A rotisserie's motor unit hangs on a fixed steel bracket and must slide up off it by hand; this plate is the unit's front and makes that connection. With the spit's axis as datum, the bracket offers an upright tongue 62 mm wide and 2.5 mm thick, which ends 2 mm above the axis. Its shoulders, 78 mm over all, lie 44.5 mm below the axis. A 23 mm slot splits the tongue down the middle. Behind the plate, three spacers 8 mm in diameter take M4 screws at 30 mm left and right, 29 mm up, and at 68 mm down on the centre line. A bronze bush of 20 mm outside diameter must be steadied on the axis. The plate carries 51 N downward, 0.8 N m of motor torque and about 0.8 N m of tipping. It should not stand out past the 83 × 120 mm case behind it, whose top is 40 mm above the axis. Yearly need: 20,000.

Hooks cut from the plate itself save parts and welds, so this is one stamping: 1.5 mm DC01, a forming grade that bears lancing, with a powder coat. Its outline matches the case.

Two clips, each 46 mm high, are lanced from the plate and bent out at 45°, then flat again. They leave a gap of 3.3 mm for the 2.5 mm tongue; the 0.8 mm of play leaves room for the coats on both parts. Each clip reaches about 5.5 mm over the tongue, and its sloping root lies just outside the tongue's edge, so the edges take the motor's torque.

The clips' lower ends lie 44.5 mm below the axis and stand on the bracket's shoulders, which carry the weight. Over 46 mm of height, the tipping moment comes to less than 20 N.

The bush passes through a 20.2 mm hole, close enough to steady its end. This hole is plugged during coating: the bush, oversize for its press fit, measures about 20.04 mm, and 0.08 mm of powder all round would use up the 0.16 mm of play. The screw holes are 4.5 mm.

The part in OpenSCAD (millimetres):

```openscad
// Motor plate. Carries the bronze bush's outer end. Its two lanced clips slide over the bracket's tongue.

$fn = 96;

BRACKET_T = 2.5;
CASE_W = 83;
CASE_H = 120;
CASE_TOP = 40;
CASE_R = 5;
CASE_Y = CASE_TOP - CASE_H / 2;
CASE_SCREWS = [[-30, 29], [30, 29], [0, -68]];
SCREW_HOLE = 4.5;
BRONZE_D = 20;
PLATE_T = 1.5;
PLATE_HOLE = BRONZE_D + 0.2;

// the clips stand out in front of the plate, at +Z; the spacers are behind it
CLIP_ROOT = 36.5;
CLIP_W = 46;
CLIP_L = 13;
CLIP_Y = -21.5;
CLIP_PLAY = 0.4;
CLIP_STEP = PLATE_T + BRACKET_T + 2 * CLIP_PLAY;

module plate() {
    linear_extrude(PLATE_T)
        difference() {
            translate([0, CASE_Y])
                offset(r = CASE_R) offset(delta = -CASE_R)
                    square([CASE_W, CASE_H], center = true);
            circle(d = PLATE_HOLE);
            for (p = CASE_SCREWS)
                translate(p) circle(d = SCREW_HOLE);
            for (side = [-1, 1])
                translate([side * (CLIP_ROOT - CLIP_L / 2), CLIP_Y])
                    square([CLIP_L, CLIP_W], center = true);
        }
}

knee = PLATE_T / 2 * tan(22.5);
tip = CLIP_ROOT - CLIP_L + CLIP_STEP * (sqrt(2) - 1);

module clip() {
    translate([0, CLIP_Y, 0])
        rotate([90, 0, 0])
            linear_extrude(CLIP_W, center = true)
                polygon([
                    [CLIP_ROOT + 1, 0],
                    [CLIP_ROOT + 1, PLATE_T],
                    [CLIP_ROOT + knee, PLATE_T],
                    [CLIP_ROOT + knee - CLIP_STEP, CLIP_STEP + PLATE_T],
                    [tip, CLIP_STEP + PLATE_T],
                    [tip, CLIP_STEP],
                    [CLIP_ROOT - knee - CLIP_STEP, CLIP_STEP],
                    [CLIP_ROOT - knee, 0],
                ]);
}

union() {
    plate();
    clip();
    mirror([1, 0, 0]) clip();
}
```
